A robot's overview camera looks down on both hands from a mast. It needs a support that sets its angle and lets it be removed with ordinary keys.

- Mast: 35 mm square aluminium profile with an 8 mm slot up its front face; M6 slot nuts fit it at any height.
- Camera: 36 x 36 x 20 mm, 53 g, with two M3 threads 6 mm deep in its back, 20 mm apart across the mast's width.
- The centre of the camera's back lies 22 mm in front of the mast's face. The camera looks forward and 68 degrees below level.
- Its lead leaves sideways and must stay free.
- Indoors; the mast moves with the robot at walking pace.
- 100 a year.

The load is half a newton, and the only demanding feature is a face at 68 degrees. Printing PA12 gives that angle in one piece without a mould, which suits 100 a year.

The part is 35 mm wide, like the mast. A 4 mm plate lies on the mast's face, and a shelf leans out from its top. The shelf is 3 mm thick at its free end and grows to about 4 at the root, where it bends most. It backs the camera only from its rear edge to a little past the screws; the sides are open for the lead.

One M6 screw in the slot holds it, so the height can be set. Its hole is 43 mm below the centre of the camera's back. The camera's lowest edge is then about 18 mm above the screw's axis, and a key reaches it straight from the front. The M3 heads sit on flats sunk into the sloping top.

The part in build123d (millimetres):

```python
"""Scene holder. x is forward and z is up from the floor; the mast's face lies at x = -70, the centre of the camera's back at x = -48, z = 1566."""

from build123d import *

CLEAR = {2: 2.4, 2.5: 2.9, 3: 3.4, 4: 4.5, 5: 5.5, 6: 6.6, 8: 9}
COUNTERBORE = {2: 4.2, 2.5: 4.8, 3: 6.2, 4: 7.5, 5: 9.5, 6: 11, 8: 14}
CAMERA_W = 36
CAMERA_HOLES = 20
HOLDER_T = 3
MAST_W = 35
MAST_Y = 87.5
MAST_FRONT = MAST_Y - MAST_W / 2
CORNER_T = 4
HEAD_SCREW_Z, SCENE_AT, SCENE_TILT = 1523, (48, 1566), 68


def facing(origin, normal, x_dir=None):
    """A place whose z axis looks along normal."""
    return Plane(origin, x_dir=x_dir or ((0, 1, 0) if abs(normal[0]) > 0.9 else (1, 0, 0)), z_dir=normal).location


def on(place, spots):
    return [place * spot for spot in spots]


def across(y):
    """The plane of side views: x and z as they are, at y, extruding toward -y."""
    return Plane.XZ.offset(-y)


def polygon(points):
    return Face(Wire.make_polygon([Vector(*p) for p in points]))


def drill(places, d, depth, blind=False, sunk=0, bore=None):
    """Holes down each place's -z: plain, with the drill's point, countersunk to a diameter, or counterbored (diameter, depth)."""
    mouth = [(sunk / 2, 0), (d / 2, (d - sunk) / 2)] if sunk else [(bore[0] / 2, 0), (bore[0] / 2, -bore[1]), (d / 2, -bore[1])] if bore else [(d / 2, 0)]
    cutter = Solid.revolve(Plane.XZ * polygon([(0, 0), *mouth, (d / 2, -depth), (0, -depth - 0.18 * d * blind)]), 360, Axis.Z)
    with Locations(*places):
        add(cutter, mode=Mode.SUBTRACT)


def down(places, depth):
    return [place * Pos(0, 0, -depth) for place in places]


def flipped(places):
    return [place * Rot(180, 0, 0) for place in places]


CAMERA_SCREWS = flipped([Pos(x, 0, 0) for x in (-CAMERA_HOLES / 2, CAMERA_HOLES / 2)])


def camera_point(camera, up, out):
    """A point of a camera's middle plane, as (forward, height)."""
    p = (camera * Pos(0, up, out)).position
    return p.X, p.Z


RIGHT = (1, 0, 0)
SCENE_FRAME = Pos(-SCENE_AT[0], 0, SCENE_AT[1]) * Rot(0, SCENE_TILT, 0) * facing((0, 0, 0), (1, 0, 0))

at = lambda up, out: camera_point(SCENE_FRAME, up, out)
back, low, heel = -MAST_FRONT, HEAD_SCREW_Z - 9, at(-CAMERA_W / 2 - 0.3, 0)
with BuildPart() as holder:
    with BuildSketch(across(MAST_W / 2)):
        Polygon((back, low), (back + CORNER_T, low), (back + CORNER_T, heel[1] - 3), heel, at(7, 0), at(7, -HOLDER_T), (back, at(7, -HOLDER_T)[1] - 9.5), align=None)
    extrude(amount=MAST_W, dir=(0, -1, 0))
    drill([facing((back + CORNER_T, 0, HEAD_SCREW_Z), RIGHT)], CLEAR[6], CORNER_T)
    drill(down(on(SCENE_FRAME, CAMERA_SCREWS), -HOLDER_T - 2), CLEAR[3], HOLDER_T + 2, bore=(COUNTERBORE[3] + 0.5, 2))

result = holder.part
```
